This column carries one leg's drive, the console and the guard rails of a standing trainer. Heights are from the floor, distances from the column's middle.

It stands on a rail whose top is at 111.1. It is 320 long and 1,040 high, with R64 top corners to suit a rolled handlebar foot. Bolt sleeves, 12.7 across, pass fore and aft through its front at 452, 544, 636, 819, 862 and 955, and one enters the front corner at 28° above level. A side cover takes eight M5 screws: 140 either way at 128, 404 and 698, and 118 either way at 1,014.

Inside sits a power supply, 232 long and 31 thick. A mains inlet on a 38 by 96 steel plate enters the front at 230, 25 deep. Its lead is tied at 728 and leaves rearward at 895 through an 18 grommet.

Worst loads: 1,000 N, 234 inboard; or 320 N m fore and aft at the lowest three sleeves. Yearly: 250.

One S235 tube, bent twice, makes both posts and the top, so there are no mitred corners to weld and dress. I take 31.75 by 38.1 by 2 and set the 38.1 side across the machine. That leaves 7 mm beside the 31 mm supply, and the posts stand 256 apart for its 232 length. R64 outside puts the bend's centre line at 48, one and a half times the tube's depth.

The 320 N m bends the front post, about half above the sleeves and half below: 160 N m on 1,700 mm³ at a sleeve's hole, or 94 MPa.

Holes of 13 let the bolt sleeves through both walls. A 2 mm wall is too thin for M5 threads, so the cover's holes are 7, countersunk for rivet nuts. The inlet's 29 by 52 window cuts the front wall only, and its plate makes that good; 4.5 mm stays free behind the inlet. Small holes in the front and inner walls let cable ties through.

CAD program (FreeCAD, mm):

```python
"""Right column hoop."""

import math

import FreeCAD as App
import Part
from FreeCAD import Vector

RIGHT = -1
FRAME_WALL, TUBE_R = 2, 4  # this tube's wall, and its outer corners
RIVET_NUT_D = 7
RIVET_NUT_HEAD = 0.6
POST_CRUSH = (12.7, 2)
CRUSH_PLAY = 0.3
RAIL_H = 22.225
RAIL_Z = 100
RAIL_TOP = RAIL_Z + RAIL_H / 2
COLUMN_L, COLUMN_TOP, COLUMN_R = 320, 1040, 64
POST_D, POST_W = 31.75, 38.1  # the hoop's tube, along X and Y
POST_FACE = COLUMN_L / 2
POST_X = POST_FACE - POST_D / 2
ARCH_X, ARCH_Z = POST_FACE - COLUMN_R, COLUMN_TOP - COLUMN_R  # centre of the front top corner
ARCH_SCREW_ANGLE = 60
COVER_SCREW_INSET = 20
COVER_SCREWS = [(way * x, z) for way in (-1, 1) for x, z in (
    *((POST_FACE - COVER_SCREW_INSET, z) for z in (128, 404, 698)),
    (ARCH_X + (COLUMN_R - COVER_SCREW_INSET) * math.cos(math.radians(ARCH_SCREW_ANGLE)),
     ARCH_Z + (COLUMN_R - COVER_SCREW_INSET) * math.sin(math.radians(ARCH_SCREW_ANGLE))))]
GUARD_BOLTS_Z = (452, 544, 636)
TIE_HOLES_Z, TIE_HOLE = (674, 728), 7  # for cable ties, in the front wall
TIE_X = 140
CONSOLE_BOLTS_Z = (819, 862)
POST_HOLES_Z = GUARD_BOLTS_Z + CONSOLE_BOLTS_Z
BAR_SCREW_Z, BAR_SCREW_ANGLE = 955, 28  # the upper screw is on the arch
INLET_Z = 230
INLET_WINDOW = (29, 52)
INLET_WINDOW_R = 4
LEAD_HOLE_Z, LEAD_HOLE_D = 895, 18  # the mains lead runs up inside the front post, and leaves it beside the power supply


def polar(a, length, angle):
    return a[0] + length * math.cos(math.radians(angle)), a[1] + length * math.sin(math.radians(angle))


FORE = (1, 0, 0)
AFT = (-1, 0, 0)


def drill(shape, bores):
    """Cuts these holes in the part being built; threads are plain at their major diameter."""
    for at, along, d, depth, sink in bores:  # sink: the diameter of its countersink
        at, along = Vector(*at), Vector(*along)
        shape = shape.cut(Part.makeCylinder(d / 2, depth + 1, at - along, along))
        if sink:
            shape = shape.cut(Part.makeCone(sink / 2, d / 2, (sink - d) / 2, at, along))
    return shape


def rounded_rectangle(w, h, r):
    """A face in XY, centred on the origin."""
    x, y = w / 2 - r, h / 2 - r
    arcs = [
        Part.Arc(*[Vector(*polar(centre, r, start + turn), 0) for turn in (0, 45, 90)])
        for centre, start in (((x, y), 0), ((-x, y), 90), ((-x, -y), 180), ((x, -y), 270))]
    edges = []
    for arc, following in zip(arcs, arcs[1:] + arcs[:1]):
        edges += [arc.toShape(), Part.makeLine(arc.EndPoint, following.StartPoint)]
    return Part.Face(Part.Wire(edges))


def bent_bar(w, h, r):
    """A solid bar of this section along the hoop: up the rear post, over the top and down the front post."""
    section = rounded_rectangle(w, h, r)
    rear, front = Vector(-ARCH_X, 0, ARCH_Z), Vector(ARCH_X, 0, ARCH_Z)
    across = Vector(0, 1, 0)
    post = section.translated(Vector(-POST_X, 0, RAIL_TOP)).extrude(Vector(0, 0, ARCH_Z - RAIL_TOP))
    post_end = section.translated(Vector(-POST_X, 0, ARCH_Z))
    top_start = post_end.rotated(rear, across, 90)
    top_end = top_start.translated(Vector(2 * ARCH_X, 0, 0))
    return post.multiFuse([
        post_end.revolve(rear, across, 90),
        top_start.extrude(Vector(2 * ARCH_X, 0, 0)),
        top_end.revolve(front, across, 90),
        post.translated(Vector(2 * POST_X, 0, 0))]).removeSplitter()


BAR_TOP_SCREW = polar((ARCH_X, ARCH_Z), COLUMN_R, BAR_SCREW_ANGLE)
BAR_SCREW_WAY = (-math.cos(math.radians(BAR_SCREW_ANGLE)), 0, -math.sin(math.radians(BAR_SCREW_ANGLE)))
POST_HOLE = round(POST_CRUSH[0] + CRUSH_PLAY, 1)
BAR_BOSS_BORES = [
    ((POST_FACE, 0, BAR_SCREW_Z), AFT, POST_HOLE, POST_D + 2, 0),
    ((BAR_TOP_SCREW[0], 0, BAR_TOP_SCREW[1]), BAR_SCREW_WAY, POST_HOLE, POST_D + 2, 0)]


def hoop_bores(side):
    """The right hoop also lets the mains lead out."""
    return [
        *(((x, side * POST_W / 2, z), (0, -side, 0), RIVET_NUT_D, FRAME_WALL + 3, RIVET_NUT_D + 2 * RIVET_NUT_HEAD) for x, z in COVER_SCREWS),
        *(((POST_FACE, 0, z), AFT, TIE_HOLE, FRAME_WALL + 2, 0) for z in TIE_HOLES_Z),
        ((TIE_X, -side * POST_W / 2, TIE_HOLES_Z[1]), (0, side, 0), TIE_HOLE, FRAME_WALL + 2, 0),
        *(((POST_FACE, 0, z), AFT, POST_HOLE, POST_D + 1, 0) for z in POST_HOLES_Z), *BAR_BOSS_BORES,
        *[((POST_FACE - POST_D, 0, LEAD_HOLE_Z), FORE, LEAD_HOLE_D, FRAME_WALL + 2, 0)] * (side == RIGHT)]


side = RIGHT

hoop = bent_bar(POST_D, POST_W, TUBE_R).cut(
    bent_bar(POST_D - 2 * FRAME_WALL, POST_W - 2 * FRAME_WALL, TUBE_R - FRAME_WALL))
hoop = drill(hoop, hoop_bores(side))
if side == RIGHT:
    window = rounded_rectangle(INLET_WINDOW[1], INLET_WINDOW[0], INLET_WINDOW_R)
    window = window.rotated(Vector(0, 0, 0), Vector(0, 1, 0), 90).translated(Vector(POST_FACE, 0, INLET_Z))
    hoop = hoop.cut(window.extrude(Vector(-2 * FRAME_WALL, 0, 0)))

result = hoop.removeSplitter()
Part.show(result)
```
